When an operator swings a tool arm too far, a steel striker on one link runs toward a fixed stop plate on the other. The buffer sits on that plate and takes the blow. There is one on each side of the plate, so 240 a year.

Datum: the swing axis, with x along the plate's middle plane.
- The plate is 10 thick, runs from x = 58 to 94 and stands 31 high. Keep 4 mm clear of the welds at its foot and at its end at x = 94.
- The striker's face is radial, spans radii 61 to 91 and is 28 high, from 3 to 31 above the plate's foot. Contact must begin when it stands 19° from the plate's middle plane.
- Usual blow 11 J, worst blow 33 J.
- Other parts touch 4.7° after first contact.
- Oil mist, 5 to 40 °C.

33 J must be absorbed within 4.7°, about 6 mm at this radius. That calls for a stiff elastomer: polyurethane of 95 Shore A, which also stands oil. It is sawn from bar, since 240 simple blocks a year don't pay for a mould.

The block is 27 wide and 26 high, and is bonded to the plate from x = 58 to 85. This leaves 5 mm at the foot and 9 mm at the end for the welds.

Its front is cut at 19°, so that it lies on a radial line and the striker meets it flat. A square block would be struck on one edge first. The thickness therefore grows from 15.0 to 24.3 mm, and every part of the block is squeezed by nearly the same share.

The worst blow should squeeze it by about 29%, or 5.7 mm: 33 J / 2.85 mm = 11.6 kN. That is 4.3° of travel, close to the limit, so it needs a test.

CAD program (build123d, mm):

```python
"""Elbow buffer. The origin is the middle of its bonded face, 71.5 from the swing axis; x runs outward along the plate, y along the buffer's height, and z away from the plate."""

from math import radians, tan
from build123d import *

ANVIL_FROM = 58
ANVIL_T = 10
WEDGE_W, WEDGE_HIGH, WEDGE_ANGLE = 27, 26, 19  # a buffer's face is radial, so that it is squeezed evenly
WEDGE_T = (ANVIL_FROM + WEDGE_W / 2) * tan(radians(WEDGE_ANGLE)) - ANVIL_T / 2

rise = WEDGE_W / 2 * tan(radians(WEDGE_ANGLE))
with BuildPart() as part:
    with BuildSketch(Plane.XZ):
        Polygon((-WEDGE_W / 2, 0), (WEDGE_W / 2, 0), (WEDGE_W / 2, WEDGE_T + rise), (-WEDGE_W / 2, WEDGE_T - rise), align=None)
    extrude(amount=WEDGE_HIGH / 2, both=True)

result = part.part
```
